This is the main shell of a palletizing station's control cabinet. Datum: robot axis on the floor, x toward the operator, y toward the door.

- Stands on a deck at z = 110; cross sills, 340 mm long, are joined to it at x = 170 and 810.
- Meets a hood at x = 145: 400 mm wide, top at z = 1,047, top edges 20 mm round.
- Meets a front panel at x = 828.
- Console plane falls 30° from x = 528 at the top.
- Door, 568 × 628 mm, centred at x = 500, z = 500, lapping 14 mm all round; M5 hinge threads at x = 180, z = 300 ± 16 and 700 ± 16; 7 kg.
- A steel frame, 30 × 3 mm, is welded inside the end at the hood, with gussets from it to the hinges.
- Fan on each side at x = 255, z = 930: neck 119 mm square, M4 on a 138 mm square.
- M22 necks on top at x = 400 and 455, y = ±115.
- M4 earth stud, door side: x = 185, z = 600.
- IP32; 200 a year.

Drips come from above, so I want no seam in the roof. One sheet of 1.5 mm DC01 runs up one side, over the top and down the other, with all its bends parallel to x. Two 30 mm flanges turn inward at the bottom, and the sills fit between them.

The upper edge toward the operator is trimmed along the 30° plane, so the shell reaches 1,047 mm above the floor at the back and about 874 mm at the front joint.

The door's opening is 540 × 600 mm. It leaves 85 mm of wall on the hinge side, 58 mm on the other and 70 mm below the fan. The open door pulls and pushes at its hinges with about 50 N, under which a bare strip of this sheet would give by millimetres; the frame and its gussets take that load. The fans get 120 mm square openings, and the lamps and buttons 22.5 mm holes.

Outline and openings are laser-cut in the flat blank before bending, and the earth stud's hole is reamed to size. For 200 a year that beats any press tool.

The two top bends can't be made in a press brake: the walls are 937 mm high and the roof only 400 mm wide, so the first wall would strike the ram before the second corner is square. The bottom flanges are bent first; then the roof is clamped on a former with round edges, and swinging wings fold both walls down over it.

The part in build123d (millimetres):

```python
"""Cabinet."""

import math
from dataclasses import dataclass
from build123d import *

BASE_H = 110
PLATE_T = 6
HOUSING_W = 400
HOUSING_TOP = 1047
HOUSING_EDGE = 20
SHEET_T = 1.5
HOUSING_FLANGE = 30
PEDESTAL_X = -440
CABINET_X = 145
FRONT_JOINT_X = 828  # the rounded front is a sheet of its own, welded on and ground flush
FOAM_GAP = 2
CONSOLE_X, CONSOLE_SLOPE, CONSOLE_T = 528, 30, 3
PANEL_HOLE = 22.5
VENT_AT = (255, 930)
VENT_HOLE = 120
VENT_SCREWS = 138
LAMP_AT, CONFIRM_AT = (400, 115), (455, 115)
SERVICE_AT = (-260, 560)
DOOR_AT = (500, 500)
DOOR_HOLE = (540, 600)
DOOR_T = 2
DOOR_GAP = FOAM_GAP
HINGE_X = 204
HINGE_Z = (300, 700)
HINGE_SCREWS = (-24, 48)
PANEL_Y = -144
PANEL_T = 4
LINE_X = -1495
MOTOR_Y = -97
MOTOR_T = 6
GUARD_SCREWS = ((358, 430), (358, 490))
METRIC = {3: (0.5, 3.4, 5.5, 6.5, 2.5), 4: (0.7, 4.5, 7, 7.6, 3), 5: (0.8, 5.5, 8.5, 10, 4), 6: (1, 6.6, 10, 11, 5), 8: (1.25, 9, 13, 14, 6),
          10: (1.5, 11, 16, 18, 8), 12: (1.75, 13.5, 18, 20, 10), 16: (2, 17.5, 24, 26, 14), 22: (1.5, 24, 33, 36, 17)}
UP, X_WAY, Y_WAY = Vector(0, 0, 1), Vector(1, 0, 0), Vector(0, 1, 0)


def half_section(points):
    """(radius, z) corners from (diameter, z) or (diameter, z, chamfer)."""
    corners, out = [Vector(p[0] / 2, p[1]) for p in points], []
    for k, (p, corner) in enumerate(zip(points, corners)):
        neighbours = (corners[k - 1], corners[(k + 1) % len(corners)])
        out += [corner + (n - corner).normalized() * p[2] for n in neighbours] if len(p) > 2 else [corner]
    return [(round(v.X, 4), round(v.Y, 4)) for v in out]


def turn(points, mode=Mode.ADD, on=Plane.XY):
    """Revolves a half section about the normal of a plane."""
    with BuildSketch(Plane(on.origin, x_dir=on.x_dir, z_dir=-on.y_dir)) as section_sketch:
        Polygon(*half_section(points), align=None)
    return revolve(section_sketch.sketch, Axis(on.origin, on.z_dir), mode=mode)


def corners_of(x, y, at=(0, 0)):
    return [(at[0] + i * x / 2, at[1] + j * y / 2) for i in (-1, 1) for j in (-1, 1)]


def top(z):
    return Plane.XY.offset(z)


@dataclass
class Holes:
    """Like holes that go into a face. kind: drill, ream or tap; seat: a counterbore's diameter and depth, which begins `over` above the face."""
    face: Plane
    spots: list
    d: float
    depth: float
    kind: str = "drill"
    blind: bool = False
    seat: tuple = None
    over: float = 0
    sink: float = 0

    @property
    def core(self):
        return round(self.d - METRIC[self.d][0], 2) if self.kind == "tap" else self.d

    @property
    def core_depth(self):
        return self.depth + 2 * METRIC[self.d][0] if self.kind == "tap" else self.depth

    def places(self, lift=0):
        """Where a screw's head bears."""
        return [self.face.location * Pos(x, y, lift - (self.seat[1] if self.seat else 0)) for x, y in self.spots]

    def threads(self):
        ends = lambda x, y: [list(self.face.from_local_coords((x, y, z))) for z in (0, -self.depth)]
        return [{"male": False, "d": self.d, "pitch": METRIC[self.d][0], **dict(zip(("from", "to"), ends(x, y)))} for x, y in self.spots]


def clear(face, spots, m, depth, sunk=False):
    return Holes(face, spots, METRIC[m][1], depth, seat=(METRIC[m][3], m + 0.5) if sunk else None)


def drill(*sets):
    """Cuts sets of holes in the part that is being built."""
    for h in sets:
        mouth = [(h.seat[0], h.over), (h.seat[0], -h.seat[1]), (h.d, -h.seat[1])] if h.seat else [(h.d, h.over)]
        if h.sink:
            mouth = [(h.sink, 1), (h.sink, 0), (h.d, (h.d - h.sink) / 2)]
        foot = [(0, -h.depth)]
        if h.blind:
            foot = [(h.core, -h.depth), (h.core, -h.core_depth)] if h.kind == "tap" else []
            foot += [(0, -h.core_depth - 0.18 * h.core)]
        with BuildPart() as cutter:
            turn([(0, mouth[0][1]), *mouth, (h.d, -h.depth), *foot])
        with Locations(h.face), Locations(*h.spots):
            add(cutter.part, mode=Mode.SUBTRACT)


def side_line(points, shift):
    """The edges of a side line, moved to its left by shift, and how far along it its sharp bends lie."""
    corners = [Vector(x, y) for x, y, _ in points]
    ways = [(b - a).normalized() for a, b in zip(corners, corners[1:])]
    edges, bends, last = [], [], None
    for k, (corner, (_, _, radius)) in enumerate(zip(corners, points)):
        a, b = ways[max(k - 1, 0)], ways[min(k, len(ways) - 1)]
        angle, middle = math.atan2(a.cross(b).Z, a.dot(b)), (a + b).normalized()
        corner += Vector(-middle.Y, middle.X) * shift / math.cos(angle / 2)
        run = (radius - math.copysign(1, angle) * shift) * abs(math.tan(angle / 2)) if radius else 0
        if last is not None:
            edges.append(Edge.make_line(last, corner - a * run))
        if radius:
            edges.append(Edge.make_tangent_arc(corner - a * run, a, corner + b * run))
            bends += [sum(e.length for e in edges) - edges[-1].length / 2] * (abs(angle) > 1)
        last = corner + b * run
    return edges, bends


def wall_y(y):
    """A face that looks along y, away from the middle; its own x and y are the station's x and z, with x reversed on the far side."""
    return Plane((0, y, 0), x_dir=(-math.copysign(1, y), 0, 0), z_dir=(0, math.copysign(1, y), 0))


def on_wall(side, spots):
    return [(-side * x, z) for x, z in spots]


def window(face, spots, w, h, r, depth):
    with BuildSketch(face) as outline:
        with Locations(*spots):
            RectangleRounded(w, h, r)
    extrude(outline.sketch, amount=-depth, mode=Mode.SUBTRACT)


DECK_Z = BASE_H - PLATE_T
SLOPE = Plane(Pos(CONSOLE_X, 0, HOUSING_TOP) * Rot(0, CONSOLE_SLOPE, 0))
EARTH_STUDS = {
    "Deck": ((300, 60, DECK_Z), UP, PLATE_T),
    "Mounting plate": ((245, PANEL_Y - PANEL_T, 690), Y_WAY, PANEL_T),
    "Pedestal end": ((PEDESTAL_X, 150, 330), X_WAY, SHEET_T),
    "Service panel": ((SERVICE_AT[0], HOUSING_W / 2 + SHEET_T, 300), -Y_WAY, SHEET_T),
    "Cabinet": ((185, HOUSING_W / 2, 600), -Y_WAY, SHEET_T),
    "Console": (SLOPE.from_local_coords((300, 0, CONSOLE_T)), -SLOPE.z_dir, CONSOLE_T),
    "Door": ((280, HOUSING_W / 2 + DOOR_GAP + DOOR_T, 380), -Y_WAY, DOOR_T),
    "Motor bracket": ((LINE_X + GUARD_SCREWS[0][0], MOTOR_Y - MOTOR_T, 515), Y_WAY, MOTOR_T),
}


def earth_hole(name, at=Location()):
    """In the frame of a piece that stands at `at`."""
    head, way, wall = EARTH_STUDS[name]
    return Holes(Plane(at.inverse() * Plane(head, z_dir=-way).location), [(0, 0)], 4, wall, "ream")


SIDE_Y = HOUSING_W / 2
HOUSING_LINE = [(SIDE_Y - HOUSING_FLANGE, BASE_H, 0), (SIDE_Y, BASE_H, 2 * SHEET_T), (SIDE_Y, HOUSING_TOP, HOUSING_EDGE),
                (-SIDE_Y, HOUSING_TOP, HOUSING_EDGE), (-SIDE_Y, BASE_H, 2 * SHEET_T), (HOUSING_FLANGE - SIDE_Y, BASE_H, 0)]


def both_sides(at):
    return [(at[0], -at[1]), at]


def hinge_spots(leaf):
    return [(HINGE_X + HINGE_SCREWS[leaf], z + k * 16) for z in HINGE_Z for k in (-1, 1)]


def sheet_under_slope(line, plane, length):
    """A bent sheet that is trimmed square along the console's slope."""
    faces = [Face.extrude(plane * edge, plane.z_dir * length) for edge in side_line(line, 0)[0]]
    outside = Shell([f for face in faces for f in (face.split(SLOPE, Keep.BOTTOM) or face).faces()])
    middle = outside.bounding_box().center()
    face = max(outside.faces(), key=lambda f: f.area)
    add(Solid.thicken(outside, math.copysign(SHEET_T, face.normal_at().dot(middle - face.center()))))


with BuildPart() as cabinet:
    sheet_under_slope(HOUSING_LINE, Plane.YZ.offset(CABINET_X), FRONT_JOINT_X - CABINET_X)
    for side in (-1, 1):
        window(wall_y(side * SIDE_Y), on_wall(side, [VENT_AT]), VENT_HOLE, VENT_HOLE, 6, SHEET_T)
        drill(clear(wall_y(side * SIDE_Y), on_wall(side, corners_of(VENT_SCREWS, VENT_SCREWS, VENT_AT)), 4, SHEET_T))
    window(wall_y(SIDE_Y), on_wall(1, [DOOR_AT]), *DOOR_HOLE, 10, SHEET_T)
    drill(clear(wall_y(SIDE_Y), on_wall(1, hinge_spots(0)), 5, SHEET_T), Holes(top(HOUSING_TOP), both_sides(LAMP_AT) + both_sides(CONFIRM_AT), PANEL_HOLE, SHEET_T), earth_hole("Cabinet"))

result = cabinet.part
```
